Between a small motor and a worm shaft the gap is too wide for two gears to meet, so a third wheel carries the motion across. Design that wheel.

- It turns on a fixed steel pin, 3.97 mm across, that stands on a frame face. Free length from the face to the pin's head: 3.6 mm. The head is 7 mm across.
- Driving gear: steel, 18 teeth, 13.5 mm away. Driven gear: steel, 60 teeth, 19.8 mm away. Both have module 0.3, 20 degrees, and teeth from 0.5 to 3.5 mm off the face.
- Tooth force 13 N at each mesh at peak, reversing with direction; up to 26 N on the pin.
- Speed 2,250 rpm, in short moves. Greased once, at assembly.
- Needed: 1,500 a year.

Both centre distances give the same count: 2 x 13.5 / 0.3 - 18 = 72 teeth. The wheel is its own bearing, so the material must suit both teeth and bore. Phosphor bronze runs on a greased steel pin and also stands the reversed bending that every idler tooth gets, one flank from each neighbour.

At 26 N the bore, 3.1 mm long without its bevel, carries 26 / (4 x 3.1) = 2.1 MPa at 0.47 m/s. That is moderate for greased bronze in short moves, so no separate bush is needed.

The teeth are 3 mm wide. A boss 8 mm across and 0.4 mm high keeps the disc off the frame, so only a small ring can rub there. The total of 3.4 mm leaves 0.2 mm of end play under the pin's head. The bore is 4.00 mm, for 0.03 mm of running clearance, with a bevel at its outer mouth.

Bore and rim are turned in one chucking before hobbing, so the teeth run true to the pin.

The model, in build123d:

```python
"""Idler. Origin on the axis, in the inner face of the teeth, 0.5 mm off the frame face; z points to the pin's head."""

from math import acos, cos, pi, radians, sin, tan
from build123d import *

LEAD_IN = 0.3
PRESSURE_ANGLE = 20
BACKLASH = 0.03
SPUR_M = 0.3
SPUR_W = 3
IDLER_TEETH = 72
THRUST_X, THRUST_PROUD = -12.5, 0.15  # these only place the frame's far face, which the wheel never meets
CARRIER_X = (THRUST_X + THRUST_PROUD, 10.3)
GEAR_X = 10.8
STUD_D = 4
IDLER_BOSS = 8
IDLER_PLAY = 0.1
DOWN = (Align.CENTER, Align.CENTER, Align.MAX)


def gear_outline(module, teeth):
    """Involute teeth, the first on +x."""
    pitch_r, alpha = module * teeth / 2, radians(PRESSURE_ANGLE)
    base_r, root_r, tip_r = pitch_r * cos(alpha), pitch_r - 1.25 * module, pitch_r + module
    start = max(base_r, root_r)

    def half_tooth(r):
        a = acos(min(base_r / r, 1))
        return (pi * module / 2 - BACKLASH) / (2 * pitch_r) + tan(alpha) - alpha - tan(a) + a

    def at(r, a):
        return r * cos(a), r * sin(a)

    radii = [start + (tip_r - start) * f for f in (0, 0.15, 0.4, 0.7, 1)]
    step, foot = 2 * pi / teeth, half_tooth(start)
    with BuildSketch() as outline:
        with BuildLine():
            for a in (k * step for k in range(teeth)):
                for side in (-1, 1):
                    Spline(*[at(r, a + side * half_tooth(r)) for r in radii])
                    if start > root_r:
                        Line(at(root_r, a + side * foot), at(start, a + side * foot))
                ThreePointArc(at(tip_r, a - half_tooth(tip_r)), at(tip_r, a), at(tip_r, a + half_tooth(tip_r)))
                ThreePointArc(at(root_r, a + foot), at(root_r, a + step / 2), at(root_r, a + step - foot))
        make_face()
    return outline.sketch


IDLER_BOSS_H = GEAR_X - CARRIER_X[1] - IDLER_PLAY

with BuildPart() as idler:
    extrude(gear_outline(SPUR_M, IDLER_TEETH), amount=SPUR_W, dir=(0, 0, 1))
    Cylinder(IDLER_BOSS / 2, IDLER_BOSS_H, align=DOWN)
    with Locations((0, 0, SPUR_W)):
        CounterSinkHole(STUD_D / 2, STUD_D / 2 + LEAD_IN, SPUR_W + 1, 90)

result = idler.part
```
